- Watertight bottom of a toy bottle; light and magnetism pass through it. Datum: bottle axis and table; x right, y rear, z up, mm.
- Flask: 80 flange seated at z 25, screws at (±37.8, ±15.3), bore 73.7; O-ring 70 x 2.
- Two swinging plates: 1.5 pins at x ±8.6 and ±15.4, y -27, z 20.2.
- Hatch pins: (±15.3, 25.5, 28.2). Under it hides a figure 24 x 20 x 12, tied at x ±8.6 to two threads from the plates. Behind the pins the hatch has a tail, 11.4 wide, to y 31.5; a leg under it, 3 wide, down to z 24, bears on the tablet until that dissolves, then the hatch opens by 75°.
- Tablet 8 x 4, upright, y 26.2 to 30.2.
- Inner floor: underside z 27.6, 2 mm pegs at (±25, 10).
- Below: coils 16 x 3 at (±12, -12), close to the water; main board z 13.1, screws (±30.7, -21.5); light board z 14.7, holes (±21, 0); base screws z 8, (±19.5, -24.5), (±17, 26.3); door nut top z 8.4, (0, 27); cell bay roof z 14.2.
- 200,000 yearly.

One clear moulding carries everything on both sides, so nothing passes through the wet wall. I use clear ABS because tapping screws cut straight into its posts. In the base posts, the pilot holes stop 1 mm below the floor.

The wall is 1.5 mm, but 1.2 under the figure's well, and thinned to 1.0 over the coils by seats sunk 0.5 mm from below, since every tenth of gap costs force. The ring's seat is 70.7 mm across, which squeezes the ring to 1.5 mm in the flask's bore. The mould parts on top of the flange, so no line crosses that seat. Two raised lips centre the flask within 0.06 mm.

The figure's well is 26 x 22 mm and 12 deep, its underside 0.2 mm above the cell bay. The plates' saddles are open at the top, so the plates drop in. Ribs hold the tablet upright. Webs brace the base posts, and a hollow post shuts the door's nut into its pocket.

CAD program (build123d, mm):

```python
"""Tray."""

import functools
import math
from build123d import *

DRAFT = 1
RIB_DRAFT = 0.6
WET_WALL = 1.5  # flask and tray
RIB = 1.2
ROOT_R = 0.4  # inside corners of the clear pieces
PLAY = 0.2
SIDES = (-1, 1)
PILOT_D, CLEAR_D, BOSS_D = 1.85, 2.6, 5
EAR_R, EAR_ANGLE, EAR_D = 40.8, 22, 4.6
EAR_AT = [(s * EAR_R * math.cos(math.radians(EAR_ANGLE)), t * EAR_R * math.sin(math.radians(EAR_ANGLE))) for s in SIDES for t in SIDES]
POST_AT = [(s * x, y) for x, y in ((19.5, -24.5), (17, 26.3)) for s in SIDES]
POST_Z = 8
GUSSET_T, GUSSET_OUT, GUSSET_H, POST_ROOT = 1.1, 1.2, 5, 0.5
FLASK_FOOT_Z = 25
FLANGE_R = 40
TRAY_Z, TRAY_R = 17, 34.15
WET_Z = TRAY_Z + WET_WALL
FLANGE_Z = FLASK_FOOT_Z - WET_WALL
DECK_Z = 27.6
DECK_T = 1.2
SEAL_R = 35.35
LIP_PLAY, LIP_H, LIP_FROM = 0.06, 1.4, 32  # two arcs centre the flask by its flange; they begin so many degrees from the sides
LIP_R = FLANGE_R + LIP_PLAY + RIB
LIP_GAP = 6  # in the rear arc, for the vestige of the flask's gate
WELL_W, WELL_L, WELL_Y, WELL_Z = 26, 22, 13.2, 15.6
PEG_D, PEG_HOLE_D, DECK_PEG_AT = 2, 2.3, [(s * 25, 10) for s in SIDES]
HATCH_W = 28
HATCH_Y = 25.5
HATCH_OPEN = 75
HATCH_Z = DECK_Z + DECK_T / 2
HATCH_PIN_L, LEG_W, LEG_DROP, LEG_PLAY = 2.2, 3, 4.2, 0.15
TABLET_D = 8
TABLET_T = 4
LEG_Y = (TABLET_T + LEG_PLAY - DECK_T / 2 * math.sin(math.radians(HATCH_OPEN))) / (1 - math.cos(math.radians(HATCH_OPEN)))  # the open hatch stops on the tablet's front ribs
TABLET_Y = HATCH_Y + LEG_Y - LEG_PLAY - TABLET_T
TAIL_W = 11.4
TAIL_NOTCH_Z = 25.2
PLATE_X = 12
PIVOT_Y = -27
MAGNET_ARM = 15
PLATE_W = 5
PLATE_T = 1.5
SADDLE_T = 1.4
CUP_DROP = 1.4
PIP_H = 0.3
PIVOT_Z = WET_Z + CUP_DROP + PIP_H
COIL_D = 16
COIL_H = 3
COIL_WALL = 1
COIL_AT = [(s * PLATE_X, PIVOT_Y + MAGNET_ARM) for s in SIDES]
COIL_Z = WET_Z - COIL_WALL - COIL_H
SPACER_GAP = 1.4
TIE_X = 8.6
LOCK_Y = 27
NUT_Z = 6.4
LOCK_SCREW_D = 2.5
NUT_AF = 5
NUT_H = 2
MAIN_Z = COIL_Z - SPACER_GAP  # its bare side; the parts hang below
MAIN_SCREW_AT = [(s * 30.7, -21.5) for s in SIDES]  # under the tray's flange, outside the seal
LIGHT_Z, LIGHT_T = 14.7, 0.8
LIGHT_PEG_AT = [(s * 21, 0) for s in SIDES]


def tan(a):
    return math.tan(math.radians(a))


def peg(d, root, tip, at=(0, 0), draft=RIB_DRAFT):
    """A round post or core pin, d across at the height of its root, with draft toward its tip."""
    plane = Plane((*at, root), x_dir=(1, 0, 0), z_dir=(0, 0, math.copysign(1, tip - root)))
    return Solid.make_cone(d / 2, d / 2 - abs(tip - root) * tan(draft), abs(tip - root), plane)


def pad(w, l, root, tip, at=(0, 0), r=0, draft=RIB_DRAFT):
    """A rib, block or pocket, w by l at the height of its root, with draft toward its tip."""
    with BuildPart() as block:
        for z, less in ((root, 0), (tip, abs(tip - root) * tan(draft))):
            with BuildSketch(Plane((*at, z))):
                RectangleRounded(w - 2 * less, l - 2 * less, r - less) if r else Rectangle(w - 2 * less, l - 2 * less)
        loft(ruled=True)
    return block.part


def flange():
    with BuildSketch() as outline:
        Circle(FLANGE_R)
        with Locations(*EAR_AT):
            Circle(EAR_D / 2)
        fillet([v for v in outline.vertices() if abs(math.hypot(v.X, v.Y) - FLANGE_R) < 0.01 and abs(v.Y) > 1], 1.5)
        with Locations(*EAR_AT):
            Circle(CLEAR_D / 2 - 0.05, mode=Mode.SUBTRACT)
    return outline.sketch


SADDLE_AT = [(s * PLATE_X + t * (PLATE_W + SADDLE_T + 2 * PLAY) / 2, PIVOT_Y) for s in SIDES for t in SIDES]
SADDLE_Z = PIVOT_Z + PLATE_T / 2 + 0.15
KNUCKLE_AT = [(s * (HATCH_W + HATCH_PIN_L + 2 * PLAY) / 2, HATCH_Y) for s in SIDES]


def gusset(at, turn):
    """A pair of webs that tie a screw post to the tray's underside."""
    with BuildPart() as webs:
        for z, out, less in ((TRAY_Z, GUSSET_OUT, 0), (TRAY_Z - GUSSET_H, -0.2, GUSSET_H * tan(RIB_DRAFT))):
            with BuildSketch(Plane((*at, z))):
                Rectangle(BOSS_D + 2 * out, GUSSET_T - 2 * less, rotation=turn)
        loft(ruled=True)
    return webs.part


@functools.cache
def make_tray():
    inner_r, well_back, fence_z = TRAY_R - WET_WALL, WELL_Y + WELL_L / 2, DECK_Z - 0.05
    lip_r, lip_z = FLANGE_R + LIP_PLAY, FLASK_FOOT_Z + LIP_H
    grip_x, grip_lean = (LEG_W + RIB) / 2 + 0.5, TABLET_D / 2 * tan(RIB_DRAFT)
    with BuildPart() as tray:
        with BuildSketch(Plane.XZ) as half:
            Polygon((0, TRAY_Z), (TRAY_R, TRAY_Z), (TRAY_R + 0.1, FLANGE_Z), (SEAL_R + 1, FLANGE_Z), (SEAL_R + 1, FLASK_FOOT_Z), (SEAL_R, FLASK_FOOT_Z), (SEAL_R, DECK_Z - 0.4),
                    (SEAL_R - 0.2, DECK_Z), (SEAL_R - WET_WALL, DECK_Z), (SEAL_R - WET_WALL - 0.05, FLASK_FOOT_Z), (inner_r + 0.1, FLASK_FOOT_Z), (inner_r, WET_Z), (0, WET_Z), align=None)
            fillet([half.vertices().sort_by_distance((*corner, 0))[0] for corner in ((inner_r, WET_Z), (TRAY_R + 0.1, FLANGE_Z), (SEAL_R - WET_WALL, FLASK_FOOT_Z))], ROOT_R)
        revolve(axis=Axis.Z)
        with BuildSketch(Plane.XY.offset(FLANGE_Z)):
            add(flange())
            Circle(TRAY_R + 1, mode=Mode.SUBTRACT)
        extrude(amount=WET_WALL)
        for start in (LIP_FROM, LIP_FROM + 180):
            with BuildSketch(Plane.XZ.rotated((0, 0, start))):
                Polygon((FLANGE_R - 1, FLANGE_Z), (LIP_R, FLANGE_Z), (LIP_R, lip_z), (lip_r + 0.3, lip_z), (lip_r, lip_z - 0.4), (lip_r, FLASK_FOOT_Z), (FLANGE_R - 1, FLASK_FOOT_Z), align=None)
            revolve(axis=Axis.Z, revolution_arc=180 - 2 * LIP_FROM)
        add(pad(LIP_GAP, 2 * RIB, lip_z, FLASK_FOOT_Z, (0, LIP_R - RIB / 2), draft=DRAFT), mode=Mode.SUBTRACT)
        # hiding well, its fence, and the posts under the hatch's pins
        add([pad(WELL_W + 2 * RIB + 0.3, WELL_L + 2 * RIB + 0.3, WET_Z, fence_z, (0, WELL_Y), 4 + RIB), pad(WELL_W + 2 * RIB, WELL_L + 2 * RIB, TRAY_Z, WELL_Z - RIB, (0, WELL_Y), 4 + RIB)])
        add([pad(HATCH_PIN_L, 3, WET_Z, fence_z, at) for at in KNUCKLE_AT])
        add(pad(WELL_W, WELL_L, fence_z, WELL_Z, (0, WELL_Y), 4), mode=Mode.SUBTRACT)
        add([pad(3, 4, DECK_Z, DECK_Z - 1.2, (s * TIE_X, WELL_Y - WELL_L / 2)) for s in SIDES], mode=Mode.SUBTRACT)  # ways for the threads of the hidden figure
        # room for the hatch's tail and leg, which also lets the fizz into the well; ribs that grip the tablet, and cheeks beside it
        add([pad(TAIL_W + 4 * PLAY, 4, DECK_Z, TAIL_NOTCH_Z, (0, well_back)), pad(LEG_W + 4 * PLAY, 4, DECK_Z, WET_Z + 2, (0, well_back))], mode=Mode.SUBTRACT)
        for s in SIDES:
            add(pad(RIB + 0.1, 1.6, WET_Z, TAIL_NOTCH_Z, (s * grip_x, TABLET_Y + grip_lean - 0.8)))
            add(pad(RIB + 0.1, 3, WET_Z, HATCH_Z - LEG_DROP - PLAY, (s * grip_x, TABLET_Y + TABLET_T - grip_lean + 1.5)))
            add(pad(RIB, TABLET_T / 2, WET_Z, WET_Z + TABLET_D / 2 - 1, (s * (TABLET_D + RIB) / 2, TABLET_Y + TABLET_T / 2)))
        # saddles of the plates and sockets of the false floor
        add([pad(SADDLE_T, PLATE_T + 2 * RIB + PLAY, WET_Z, SADDLE_Z, at) for at in SADDLE_AT])
        for x, y in SADDLE_AT:
            with BuildSketch(Plane.YZ.offset(x)):
                with Locations((y, PIVOT_Z + 1.05)):
                    SlotCenterToCenter(2, PLATE_T + PLAY, rotation=90)
            extrude(amount=SADDLE_T / 2 + 0.1, both=True, mode=Mode.SUBTRACT)
        add([peg(PEG_D + 2 * RIB, WET_Z, DECK_Z, at) for at in DECK_PEG_AT])
        add([peg(PEG_HOLE_D + 0.05, DECK_Z, WET_Z + 0.5, at, 0.5) for at in DECK_PEG_AT], mode=Mode.SUBTRACT)
        # dry side: coil seats, gusseted posts of the base, bosses of the main board, pegs of the light board
        for at in COIL_AT:
            add(peg(COIL_D + PLAY + 2 * RIB, TRAY_Z, TRAY_Z - 1, at))
            add(peg(COIL_D + PLAY + 0.05, TRAY_Z - 1, COIL_Z + COIL_H, at), mode=Mode.SUBTRACT)
        for at in POST_AT:
            with BuildPart():  # root and gussets end at the tray's wall, so that they leave the mould
                add([peg(BOSS_D + 0.1, TRAY_Z, POST_Z, at), peg(BOSS_D + 2 * POST_ROOT, TRAY_Z, TRAY_Z - POST_ROOT, at, 45), gusset(at, 0), gusset(at, 90)])
                add(peg(2 * TRAY_R, TRAY_Z, POST_Z, draft=DRAFT), mode=Mode.INTERSECT)
            add(peg(PILOT_D + 0.15, POST_Z, TRAY_Z - 1, at, 0.5), mode=Mode.SUBTRACT)
        for x, y in MAIN_SCREW_AT:
            add(peg(BOSS_D + 0.1, FLANGE_Z, MAIN_Z, (x, y)))
            add(pad(3, RIB, FLANGE_Z, WET_Z + 1, (TRAY_R + 0.5, 0)).rotate(Axis.Z, math.degrees(math.atan2(y, x))))
            add(peg(PILOT_D + 0.15, MAIN_Z, FLANGE_Z, (x, y), 0.5), mode=Mode.SUBTRACT)
        add(peg(NUT_AF + 0.7, TRAY_Z, NUT_Z + NUT_H + PLAY, (0, LOCK_Y)))  # shuts the door's nut into its pocket
        add(peg(LOCK_SCREW_D + 0.7, NUT_Z + NUT_H + PLAY, TRAY_Z, (0, LOCK_Y)), mode=Mode.SUBTRACT)
        for at in LIGHT_PEG_AT:
            add([peg(PEG_D + 1.2, TRAY_Z, LIGHT_Z + LIGHT_T, at), peg(PEG_D, LIGHT_Z + LIGHT_T, LIGHT_Z - 0.3, at, 3)])
    return tray.part


result = make_tray()
```
